- Four places on a robot arm hold a flexible cable conduit. Two of these parts, face to face, grip it at each place.
- Conduit: 66 mm outside. It must not be crushed, as cables move inside.
- Datum: the flat mounting face, below the conduit's axis.
- Mounting: two M8 screws, 88 mm apart, square to the conduit. They pass through both parts.
- The conduit swings with the arm and tugs at the clamp.
- Wood dust, 5 to 40 °C.
- Yearly need: 3,200.

One shape serves as both bottom and top, so there is a single part to make and stock. It is milled from 6061-T6 flat bar and drilled.

- Each half is 110 mm wide, 42 mm high and 40 mm long along the conduit.
- The half-round hollow has a 32.5 mm radius, centred on the parting face. When the screws are tight the halves meet, and the opening stays 65 mm however hard they are drawn.
- An opening of the conduit's own 66 mm would surround it but not grip it, and a tug could pull it through. At 65 mm the closed halves nip the conduit by 1 mm across, or 1.5 %, and still cannot crush it.
- The edges at the hollow's two ends are rounded to 1 mm, so that they do not cut into the swinging conduit.
- Under the hollow 9.5 mm of metal remains.
- The 9 mm screw holes leave 7 mm to the hollow and 6.5 mm to the outer edge.
- The outer corners are rounded to 4 mm, because the clamps stand out from the arm.

The model, in build123d:

```python
"""Conduit clamp half."""

import math
from typing import NamedTuple
from build123d import *

PITCH = {3: 0.5, 4: 0.7, 5: 0.8, 6: 1, 8: 1.25, 10: 1.5, 12: 1.75, 16: 2, 20: 2.5, 24: 3}  # ISO 261 coarse
CLEAR = {3: 3.4, 4: 4.5, 5: 5.5, 6: 6.6, 8: 9, 10: 11, 12: 13.5, 16: 17.5, 20: 22, 24: 26}  # ISO 273 medium


def on_x(x, y=0, z=0, way=1):
    """A face that looks along X."""
    return Plane((x, y, z), (0, 1, 0), (way, 0, 0))


def on_z(z, x=0, y=0, way=1):
    """A face that looks along Z."""
    return Plane((x, y, z), (1, 0, 0), (0, 0, way))


def outline(corners):
    """A polygon; a corner with a third number is rounded to that radius."""
    with BuildSketch() as s:
        with BuildLine():
            Polyline(*(c[:2] for c in corners), close=True)
        make_face()
        for c in corners:
            if len(c) > 2:
                fillet(s.vertices().sort_by_distance((*c[:2], 0))[0], c[2])
    face = s.sketch.face()
    return face if face.normal_at().Z > 0 else -face


def disc(d, at=(0, 0)):
    return Face(Wire.make_circle(d / 2, Plane((*at, 0))))


def pierced(face, *openings):
    with BuildSketch() as s:
        add(face)
        add(openings, mode=Mode.SUBTRACT)
    return s.sketch.face()


def turned(profile, plane=Plane.XY):
    """A profile of (radius, height) revolved about the plane's normal."""
    with BuildPart() as p:
        revolve(plane * (Plane.XZ * outline(profile)), Axis(plane.origin, plane.z_dir))
    return p.part


class Holes(NamedTuple):
    """Drilled, tapped or reamed holes; a spot face of diameter spot clears up to rise above the plane."""
    plane: Plane
    points: list
    d: float
    depth: float
    kind: str = "drill"
    spot: float = 0
    rise: float = 10
    point: float = 140
    fine: float = 0

    @property
    def pitch(self):
        return self.fine or PITCH.get(self.d, 0)

    @property
    def drill(self):
        return round(self.d - {"tap": self.pitch, "ream": 0.2, "drill": 0}[self.kind], 2)

    @property
    def drill_depth(self):
        return self.depth + {"tap": 2 * self.pitch, "ream": 0.5, "drill": 0}[self.kind]

    def places(self, lift=0):
        return [self.plane.location * Pos(x, y, lift) for x, y in self.points]

    def cutters(self):
        r, core, deep = self.d / 2, self.drill / 2, self.drill_depth
        wall = [(core, -self.depth), (r, -self.depth)] if core < r else []
        mouth = [(self.spot / 2, 0), (self.spot / 2, self.rise), (0, self.rise)] if self.spot else [(0, 0)]
        point = core * math.tan(math.radians(90 - self.point / 2)) * (self.drill <= 25)
        hole = turned([(0, -deep - point), (core, -deep), *wall, (r, 0), *mouth])
        return [place * hole for place in self.places()]

    def threads(self):
        return [{"male": False, "d": self.d, "pitch": self.pitch, "from": list(a.position), "to": list(b.position)}
                for a, b in zip(self.places(), self.places(-self.depth))]


def bolt_holes(plane, points, screw, depth, **more):
    return Holes(plane, points, CLEAR[screw], depth, **more)


def machine(features):
    """Cuts pads, seats and holes from the part that is being built."""
    for feature in features:
        add(feature.cutters(), mode=Mode.SUBTRACT)


def across(pitch):
    return [(0, -pitch / 2), (0, pitch / 2)]


CLAMP_PITCH = 88
CONDUIT_D, CLAMP_HALF, CLAMP_LONG = 66, 42, 40
CONDUIT_NIP = 1  # taken off the opening, so that the closed halves grip the conduit
MOUTH_EDGE = 1  # rounding at the hollow's two ends, where the conduit swings
CLAMP_HOLES = bolt_holes(on_z(0, way=-1), across(CLAMP_PITCH), 8, CLAMP_HALF)


def clamp_outline():
    return pierced(outline([(-55, 0, 4), (55, 0, 4), (55, CLAMP_HALF), (-55, CLAMP_HALF)]), disc(CONDUIT_D - CONDUIT_NIP, (0, CLAMP_HALF)))


def rounded(vector):
    return [round(v, 6) for v in vector]


def point(frame, x=0, y=0, z=0):
    return rounded((frame * Pos(x, y, z)).position)


with BuildPart() as p:
    with BuildSketch(on_x(0)):
        add(clamp_outline())
    extrude(amount=CLAMP_LONG / 2, both=True)
    fillet(p.edges().filter_by(GeomType.CIRCLE).sort_by(SortBy.RADIUS)[-2:], MOUTH_EDGE)  # the widest arcs are the hollow's
    machine([CLAMP_HOLES])

result = p.part
```
